- Supports and seals the lower end of a rudder tube where it leaves the bottom of a small sailboat.
- Datum: deck's top at station 1115; the tube is normal to the deck.
- Tube: 16 mm across down to -132, where a shoulder steps it to 14 mm; it ends at -160.
- Hull bottom: doubly curved, its outside at about -155 on the centre line, rising aft at about 15 degrees. The shell is 1.4 mm thick and too thin to hold the tube by its edge.
- A seam tape, 30 mm wide and 0.8 mm thick, runs along the centre line inside the shell.
- Frames stand at stations 1056 and 1192.
- A wave on the rudder puts about 50 N sideways on the tube's lower bearing.
- Always wet outside; any leak floods the hull.
- Ten a year.

The block must fit a curved, sloping bilge below and a square shoulder above. Carving that by hand ten times a year is slow, so I have it sintered from PA12 to the hull's shape.

It is 60 mm long and 50 mm wide, with a flat top at -132. The underside follows the laminate with a 0.1 mm bond line, and steps up 0.9 mm over a width of 30.2 mm to clear the seam tape. That spreads the 50 N over some 3,000 mm² of glue, where the shell's bare edge would work loose.

The bore is 14.2 mm, which leaves 0.1 mm of epoxy round the tube's neck. A sintered hole can come out 0.3 mm too small, so I ream it to 14.2 mm before the tube is glued in. Its mouth is countersunk to 14.8 mm, so a thin ring of epoxy lies under the 16 mm shoulder and seals the joint from above.

The part in build123d (millimetres):

```python
"""Rudder block, in its place in the boat: x runs aft from the stem head, so the tube's axis is at x = 1115; y is to starboard, and z up from the deck's top."""

import functools
from build123d import *

DEPTH = 600
DECK_SLOPE = 3  # the deck falls aft; the waterline is level, 410 above the keel's foot
AFLOAT = Location((0, 0, DEPTH), (0, DECK_SLOPE, 0))
SKIN = 0.5
LAMINATE = 0.8
GLUE = 0.1  # bond line
SHELL = SKIN + GLUE + LAMINATE
LAP = 5  # the lines run so far past the centre plane, where each half is trimmed
LINES = [
    (625, -22, 790, 1715, 178, 0.29),
    (560, 8, 790, 1715, 175, 0.29),
    (505, 34, 790, 1680, 172, 0.29),
    (462, 55, 780, 1560, 164, 0.29),
    (430, 70, 755, 1370, 150, 0.30),
    (406, 82, 720, 1195, 133, 0.31),
    (385, 93, 685, 1095, 111, 0.30),
    (365, 124, 650, 1012, 85, 0.28),
    (345, 190, 605, 940, 61, 0.22),
    (320, 262, 565, 888, 45, 0.13),
    (285, 314, 545, 864, 38, 0.05),
    (235, 354, 552, 856, 35, 0.01),
    (170, 397, 572, 856, 34, 0),
    (105, 440, 600, 856, 33, 0),
    (55, 473, 622, 856, 32, 0),
    (22, 494, 636, 856, 31, 0),
    (6, 506, 644, 856, 23, 0),
    (0.7, 511, 647, 856, 9, 0),
    (-0.4, 514, 649, 856, -4, 0),
]
SEAM_W, SEAM_T = 30, 0.8  # the lap inside the centre seam, from the stem round the keel's foot to the transom
TUBE_EDGE = 0.4
RUDDER_X = 1115
RUDDER_TUBE_D = 14
RUDDER_BLOCK = (60, 50)
RUDDER_BLOCK_Z = -132


def faired(rows, v):
    """The row at v on a fair curve that the rows steer."""
    k = min(max(int(v), 0), len(rows) - 2)
    t = v - k
    before = rows[k - 1] if k else [2 * a - b for a, b in zip(rows[0], rows[1])]
    after = rows[k + 2] if k + 2 < len(rows) else [2 * a - b for a, b in zip(rows[-1], rows[-2])]
    weights = ((1 - t) ** 3 / 6, (3 * t**3 - 6 * t * t + 4) / 6, (-3 * t**3 + 3 * t * t + 3 * t + 1) / 6, t**3 / 6)
    return [sum(w * x for w, x in zip(weights, column)) for column in zip(before, rows[k], rows[k + 1], after)]


def hull_point(u, v):
    """The skin on level line v, from u = 0 at its fore end to 1 at its aft end."""
    z, fore, widest, aft, half, entry = faired(LINES, v)
    run = (8 * (widest - fore) / (aft - fore) - 1) / 3 - entry
    along = 3 * entry * u * (1 - u) ** 2 + 3 * run * u * u * (1 - u) + u**3
    return Vector(fore + (aft - fore) * along, 4 * (half + LAP) * u * (1 - u) - LAP, z)


def under_skin(u, v, depth):
    p, step = hull_point(u, v), 0.001
    return p - (hull_point(u + step, v) - p).cross(hull_point(u, v + step) - p).normalized() * depth


@functools.cache
def hull_body(depth):
    """The starboard half of the hull as a solid, that far under its skin, before it is trimmed."""
    last, sections = len(LINES) - 1, []
    for level in range(3 * last + 1):
        points = [under_skin(k / 14, level / 3, depth) for k in range(15)]
        if level in (0, 3 * last):
            points = [Vector(p.X, p.Y, points[7].Z) for p in points]
        a, b = points[0], points[-1]
        back = [b, Vector(b.X + 4 * LAP, -4 * LAP, b.Z), Vector(a.X - 4 * LAP, -4 * LAP, a.Z), a]
        sections.append(Wire([Edge.make_spline(points, parameters=list(range(15))), *(Edge.make_line(p, q) for p, q in zip(back, back[1:]))]))
    return Solid.make_loft(sections).transform_shape(Matrix(AFLOAT.inverse().wrapped.Transformation()))


def bilge(fore, aft, half, top):
    """What fills the hull between two stations, up to a height and so far from the centre line; it steps over the seam tape."""
    step, parts = SEAM_W / 2 + GLUE, []
    for depth, near, far in ((SHELL + SEAM_T + 2 * GLUE, 0, step), (SHELL + GLUE, step, half)):
        with BuildPart() as part:
            add(hull_body(depth))
            with Locations((fore, near, top)):
                Box(aft - fore, far - near, DEPTH, align=(Align.MIN, Align.MIN, Align.MAX), mode=Mode.INTERSECT)
        parts.append(part.part)
    with BuildPart() as filling:
        add(parts)
        mirror(about=Plane.XZ)
    return filling.part


long, wide = RUDDER_BLOCK
with BuildPart() as block:
    add(bilge(RUDDER_X - long / 2, RUDDER_X + long / 2, wide / 2, RUDDER_BLOCK_Z))
    with Locations((RUDDER_X, 0, RUDDER_BLOCK_Z)):
        CounterSinkHole(RUDDER_TUBE_D / 2 + GLUE, RUDDER_TUBE_D / 2 + TUBE_EDGE, 40, 90)

result = block.part
```
